Inside a hollow turning shaft lies a slip ring, whose inner stub has to be kept from turning with it. The stub drags with about 0.01 N m. Take the fixed cap's rear face as zero, and the shaft's axis as centre. The stub's head is 11 mm across and ends at -1; on one side it has a slot 3.2 mm wide, open outward from 3.8 mm off the axis and down to -5.3. The shaft's bore round it is 13.6 mm, and its turning end stands at +5, with a nut 27 mm across up to +4.5. The cap has two M2.5 threads at 25.5 mm from the axis, 7 mm apart, and round its bearing a rim 37 mm across, which stands up to +1. A wall closes the space at about +9. The stub's leads come out along the axis and leave on the side away from those threads. 6,000 a year.

The tab has to climb over the turning nut and dip into the bore, all on one side of the leads. A bent strip does that in one piece: 0.8 mm stainless steel 304, laser-cut and formed with three bends.

Its foot lies on the cap under two screws, so it can't swivel. It rises at 20.3 mm from the axis, 1.4 mm clear of the cap's rim and well clear of the nut, and crosses at +5.5, half a millimetre above the shaft's end. The strip is 14 mm wide until 9 mm from the axis, then narrows to a finger of 3 mm, which goes down 4.6 mm from the axis to -4. So 3 mm of it stand in the slot, with 0.1 mm of play on each side.

The drag is about 2 N at the finger. Over 8 mm of length that bends it edgewise with some 15 MPa, so the thin sheet is ample.

The part in OpenSCAD (millimetres):

```openscad
// Torque tab. Its finger reaches into the shaft beside the slip ring's leads, and keeps the stub from turning.
//
// z runs along the shaft's axis, out of the cap; the cap's rear face, the brief's zero, lies at z = 39.5 here.

$fn = 96;
eps = 0.01;

mount_z = 39.5;
tab_thick = 0.8;
tab_wide = 14;
tab_z = 45;
tab_heel = -29.5;
tab_web = -20.3;
tab_neck = -9;
tab_toe = -4.6;
finger_wide = 3;
finger_end = 35.5;
tab_screws = [for (y = [-3.5, 3.5]) [-25.5, y]];

function direction(a, b) = (b - a) / norm(b - a);
function left(d) = [-d[1], d[0]];

// One side of a path with square bends, at a distance to the left of its middle line.
function strip_side(corners, radius, distance) =
    let (
        last = len(corners) - 1,
        steps = $fn / 4,
        first_way = direction(corners[0], corners[1]),
        last_way = direction(corners[last - 1], corners[last])
    )
    concat(
        [corners[0] + distance * left(first_way)],
        [for (i = [1 : last - 1])
            let (
                a = direction(corners[i - 1], corners[i]),
                b = direction(corners[i], corners[i + 1]),
                turn = sign(a[0] * b[1] - a[1] * b[0]),
                centre = corners[i] + radius * (b - a),
                r = radius - turn * distance
            )
            for (k = [0 : steps])
                let (q = 90 * k / steps)
                centre + r * (sin(q) * a - cos(q) * b)],
        [corners[last] + distance * left(last_way)]
    );

// Plain moulded or cut holes, down from z = 0.
module pins(points, diameter, depth) {
    for (p = points)
        translate([p[0], p[1], -depth - eps])
            cylinder(d = diameter, h = depth + 2 * eps);
}

// Sheet bent at a radius of its thickness; corners [x, z] lie on its middle line.
module bent_strip(corners, thick, wide) {
    one = strip_side(corners, 1.5 * thick, thick / 2);
    other = strip_side(corners, 1.5 * thick, -thick / 2);
    rotate([90, 0, 0])
        linear_extrude(height = wide, center = true)
            polygon(concat(one, [for (i = [len(other) - 1 : -1 : 0]) other[i]]));
}

tab_path = [
    [tab_heel, mount_z + tab_thick / 2],
    [tab_web, mount_z + tab_thick / 2],
    [tab_web, tab_z + tab_thick / 2],
    [tab_toe, tab_z + tab_thick / 2],
    [tab_toe, finger_end]
];

module tab() {
    difference() {
        bent_strip(tab_path, tab_thick, tab_wide);
        translate([0, 0, mount_z + tab_thick])
            pins(tab_screws, 2.9, tab_thick);
        for (s = [-1, 1])
            translate([tab_neck, s * (finger_wide + tab_wide) / 2 - tab_wide / 2, finger_end - eps])
                cube([tab_wide, tab_wide, tab_z]);
    }
}

tab();
```
